Two cams on one shaft charge the closing spring of a circuit breaker by pushing back rollers of 16 mm diameter, 5.2 mm wide, on a lever that swings 28° about a pivot 28 mm in front of and 70 mm above the shaft's axis. From that axis, each roller's centre goes from 21.7 mm forward and 10.3 mm up to 50.5 mm forward and 14.4 mm up while the shaft turns 300° from rear toward top; the spring must then drive the shaft on to a latch at 315° and, once released, throw the lever back before the shaft reaches 360°. Each roller presses with about 230 N at first and 460 N at the end, 21 J are stored in all, and the cam's seat is 18 mm across and 6.2 mm long, with flats 14.88 mm apart that lie level at the start; 4000 cams a year.

Spreading the lift over 300° keeps the mean torque at 21 J/5.24 rad = 4 N m for the pair. The face rises fastest at first and eases off as the spring stiffens, so the shaft's drive meets a fairly even load.

Past 300° the face falls slightly. The roller now pushes the cam forward, on to the latch. Soon after the latched position the face drops straight to a hollow that fits the roller, so the lever flies back and pushes the cam round.

That hollow comes within 16 mm of the axis and still leaves about 7 mm of steel round the 18.1 mm bore. Two flats in the bore carry the torque.

Blanking makes the outline cheaply at 4000 a year, but the face needs a truer curve, so it is left with stock and milled. Two 6.5 mm holes hold the cam for that. The steel is then case-hardened against the rollers' line contact and ground flat to 6.2 mm.

The model, in OpenSCAD:

```openscad
// Charging cam.

$fn = 96;

GROUND_6 = 6.2;
AXLE = [38, 198];
CAMSHAFT = [66, 128];
LEVER_SWING = 28;
ROLLER_R = 8;
TAIL = 60;
TAIL_ANGLE = -84;
DEAD_CENTRE = 300;
CHARGED = 315;
CAM_FLATS = 15;

FACE_STEPS = 16;  // between two points of the cam's face
ROOT_STEPS = 12;

function polar(radius, angle, centre = [0, 0]) = centre + radius * [cos(angle), sin(angle)];

function heading(p, q) = atan2(q[1] - p[1], q[0] - p[0]);

function seen_from(centre, p, turned_by = 0) = polar(norm(p - centre), heading(centre, p) - turned_by);

// The middle of the lever's roller on the cam, when that has turned so far: a rise that eases off as the spring stiffens, then a fall that drives the cam on.
function roller_path(angle) =
    let (share = angle < DEAD_CENTRE
        ? 1 - pow(1 - angle / DEAD_CENTRE, 1.3)
        : 1 - pow((angle - DEAD_CENTRE) / 85, 2))
    seen_from(CAMSHAFT, polar(TAIL, TAIL_ANGLE - LEVER_SWING * share, AXLE), angle);

// The cam is held by these while its face is milled.
function cam_holes() = [for (angle = [180, 280]) polar(22, heading([0, 0], roller_path(angle)))];

module discs(across, centres = [[0, 0]]) {
    for (centre = centres)
        translate(centre) circle(d = across);
}

// A circle with two flats, which carries torque.
module flatted(across, flats) {
    intersection() {
        circle(d = across);
        square([across + 1, flats], center = true);
    }
}

reach = ROLLER_R + 0.03;
start = roller_path(0);
face_angles = [
    for (a = [0:20:DEAD_CENTRE - 1]) a,
    for (a = [DEAD_CENTRE:6:CHARGED + 3]) a
];
face = [
    for (a = face_angles)
        polar(reach, heading(roller_path(a - 0.5), roller_path(a + 0.5)) - 90, roller_path(a))
];
last = len(face) - 1;
root = polar(reach, heading(start, face[last]) + acos(reach / norm(face[last] - start)), start);

// A smooth cubic spline through the face's points, with the chords' lengths as its parameter.
function knot(i) = i == 0 ? 0 : knot(i - 1) + norm(face[i] - face[i - 1]);
knots = [for (i = [0:last]) knot(i)];

function divided(i, j) =
    i == j ? face[i] : (divided(i + 1, j) - divided(i, j - 1)) / (knots[j] - knots[i]);

// The slope at either end is that of a cubic through the four nearest points.
first_slope = divided(0, 1)
    + (knots[0] - knots[1]) * divided(0, 2)
    + (knots[0] - knots[1]) * (knots[0] - knots[2]) * divided(0, 3);
last_slope = divided(last - 1, last)
    + (knots[last] - knots[last - 1]) * divided(last - 2, last)
    + (knots[last] - knots[last - 1]) * (knots[last] - knots[last - 2]) * divided(last - 3, last);

// Relaxes the slopes between the ends until the curvature is continuous.
function relaxed(m, rounds = 40) =
    rounds == 0 ? m : relaxed([
        for (i = [0:last])
            i == 0 || i == last ? m[i] :
            let (a = knots[i] - knots[i - 1], b = knots[i + 1] - knots[i])
            (3 * (b * divided(i - 1, i) + a * divided(i, i + 1)) - b * m[i - 1] - a * m[i + 1]) / (2 * (a + b))
    ], rounds - 1);

slopes = relaxed([
    first_slope,
    for (i = [1:last - 1]) divided(i, i + 1),
    last_slope
]);

function on_face(i, u) =
    let (h = knots[i + 1] - knots[i], v = 1 - u)
    (1 + 2 * u) * v * v * face[i] + u * v * v * h * slopes[i]
    + (3 - 2 * u) * u * u * face[i + 1] - u * u * v * h * slopes[i + 1];

root_from = heading(start, root);
root_to = heading(start, face[0]);

outline = [
    for (i = [0:last - 1], k = [0:FACE_STEPS - 1]) on_face(i, k / FACE_STEPS),
    face[last],
    for (k = [0:ROOT_STEPS - 1]) polar(reach, root_from + (root_to - root_from) * k / ROOT_STEPS, start)
];

module cam() {
    linear_extrude(GROUND_6)
        difference() {
            polygon(outline);
            flatted(18.1, CAM_FLATS);
            discs(6.5, cam_holes());
        }
}

cam();
```
